This pin hinges two plastic track links of a small indoor robot, and a pupil must be able to push it out with a hand tool to change a link. Measured along the hinge, the outermost knuckles' faces are 34.4 mm apart and the links' edges 38 mm; four knuckles of one link, the two outermost among them, have a 1.55 mm bore in which the pin must stay put, and three of the next link have a 1.75 mm bore and swing on it, by more than 40 degrees where the track leaves the floor at the front wheel. The track pulls with up to 30 N, it may run over damp floors, and 140,000 pins are needed each year.

A pin that is tight along its whole length would be hard to push out of four plastic knuckles. So the shank is 1.5 mm, loose in both bores, and only a knurled neck of 1.62 mm, 1.5 mm long under the head, grips the outermost knuckle. I estimate 60 N to move it, still to be tested.

Strength doesn't decide the diameter: 30 N over six shear planes of 1.77 mm² is 2.8 MPa.

It is headed from 304 stainless wire, which won't rust on damp floors, and at 140,000 a year heading wastes almost no metal. The head, 2.4 mm wide and 0.6 mm high, stops the pin at the right depth and stays inside the link's edge. The shank is 34.4 mm long, so its end comes flush with the far knuckle, where a punch can reach it. A 0.4 mm tapered point finds the bores.

The part in FreeCAD (millimetres):

```python
"""Track pin."""

import math

import FreeCAD as App
import Part
from FreeCAD import Vector

EDGE = 0.3
FAST_KNUCKLES = [(2.7, 6.8), (12.2, 17.2)]
PIN_D = 1.5
PIN_HEAD = 2.4
PIN_HEAD_H = 0.6
PIN_ROUND = 0.25
PIN_POINT = 0.4
PIN_GRIP, PIN_GRIP_L = 1.62, 1.5  # only a knurled neck under the head is tight: about 60 N push a pin home, or out from its point
PIN_L = 2 * FAST_KNUCKLES[-1][1]


def pin_shank():
    """A track pin's half section, from under its head to its point."""
    r, grip = PIN_D / 2, PIN_GRIP / 2
    return [(PIN_HEAD / 2, 0), (grip, 0), (grip, -PIN_GRIP_L), (r, -PIN_GRIP_L - EDGE), (r, PIN_POINT - PIN_L), (r - PIN_POINT / 2, -PIN_L), (0, -PIN_L)]


# the head's rounded rim
x, z = PIN_HEAD / 2 - PIN_ROUND, PIN_HEAD_H - PIN_ROUND
d = PIN_ROUND * math.sqrt(0.5)
start = Vector(x, 0, PIN_HEAD_H)
end = Vector(PIN_HEAD / 2, 0, z)
rim = Part.Arc(start, Vector(x + d, 0, z + d), end).toShape()

points = [end] + [Vector(px, 0, pz) for px, pz in pin_shank()] + [Vector(0, 0, PIN_HEAD_H), start]
profile = Part.Wire([rim] + Part.makePolygon(points).Edges)

result = Part.Face(profile).revolve(Vector(0, 0, 0), Vector(0, 0, 1), 360)
Part.show(result)
```
